- Job: carry and hold the front end of a removable deck between two compartments of a switchgear cabinet.
- Datum: x from the cabinet's middle, y rearward from the posts' front face, z from the floor.
- Posts: flat inner faces at x ±328, from y 0 to 80.
- Deck: 9 kg, its underside at z 798. It slides rearward over this part, so nothing may stand above that level.
- The deck's front strip hangs down to z 705. Two captive M8 screws pass it at x ±246, z 755; round them, flat keepers press rearward on the plane y 4.
- Rivet tails, 7 across, stand behind each keeper 25 to either side of its screw, as far as y 9. The deck is lifted 9 mm before it is drawn out.
- Indoors, with condensation.
- 600 a year.

The rail spans 656 mm between the posts and offers a level top and an upright front. One tray does both: 2 mm coated steel, punched and folded, 76 deep with 64 mm flanges all round. The end flanges lie on the posts and take two 4.9 mm rivet holes each, 28 mm below the top.

The front flange stands at y 4, where the keepers press. Plain 2 mm sheet would hold an M8 screw by less than two turns of thread, so the flange has two 11 mm holes for rivet nuts. They are countersunk to 11.8 mm, which leaves the nuts flush and the keepers flat.

Beside each nut are two windows, 10 x 20 mm, for the rivet tails. They run from z 749 to 769. A tail reaches from 751.5 at rest to 767.5 with the deck lifted, so it stays free throughout.

The part in CadQuery (millimetres):

```python
"""Deck rail."""

import cadquery as cq

BOTH = (-1, 1)
RIVET_HOLE = 4.9
RIVET_NUT_D = 11
RIVET_NUT_HEAD = 11.8
T = 2
OPENING = 328  # half the clear width between the posts
POST_DEPTH = 80
DECK_Z = 800
STRIP_SCREW_X, STRIP_SCREW_Z, STRIP_RIVETS = 246, 755, 25
DECK_RAIL_Y, DECK_RAIL_H = 2 * T, 64


def channel(width, length, t, depth):
    """A bent U section, open toward +z and running along y. The inside radius is one thickness."""
    outer = (
        cq.Workplane("XY")
        .box(width, length, depth, centered=(True, True, False))
        .edges("|Y and <Z")
        .fillet(2 * t)
    )
    inner = (
        cq.Workplane("XY", origin=(0, 0, t))
        .box(width - 2 * t, length, depth, centered=(True, True, False))
        .edges("|Y and <Z")
        .fillet(t)
    )
    return outer.cut(inner)


def tray(half, length, t, depth):
    """A sheet on z = 0, x within half, y from 0 to length, with four flanges toward +z and open corners."""
    bend = 2 * t
    sides = channel(2 * half, length - 2 * bend, t, depth)
    ends = channel(length, 2 * (half - bend), t, depth).rotate((0, 0, 0), (0, 0, 1), 90)
    return sides.union(ends).translate((0, length / 2, 0))


# The rail is drawn upside down: its sheet lies on z = 0, under the deck
DECK_RAIL_TOP = DECK_Z - T
DECK_RAIL_RIVETS = [(y - DECK_RAIL_Y, DECK_RAIL_TOP - (DECK_Z - 30)) for y in (22, 62)]
STRIP_SCREWS = [(s * STRIP_SCREW_X, DECK_RAIL_TOP - STRIP_SCREW_Z) for s in BOTH]
KEEPER_RIVETS = [(x + s * STRIP_RIVETS, z) for x, z in STRIP_SCREWS for s in BOTH]

rail = tray(OPENING, POST_DEPTH - DECK_RAIL_Y, T, DECK_RAIL_H)

# Rivet holes through both side flanges
rivet_holes = (
    cq.Workplane("YZ")
    .pushPoints(DECK_RAIL_RIVETS)
    .circle(RIVET_HOLE / 2)
    .extrude(OPENING + 10, both=True)
)
rail = rail.cut(rivet_holes)

# Windows for the keeper rivets in the front flange
windows = (
    cq.Sketch()
    .push([(x, z - 4) for x, z in KEEPER_RIVETS])
    .rect(10, 20)
    .reset()
    .vertices()
    .fillet(4)
)
rail = rail.cut(cq.Workplane("XZ").placeSketch(windows).extrude(-6))

# Rivet nut seats in the front flange
rail = (
    rail.copyWorkplane(cq.Workplane("XZ"))
    .pushPoints(STRIP_SCREWS)
    .cskHole(RIVET_NUT_D, RIVET_NUT_HEAD, 90, depth=6)
)

result = rail
```
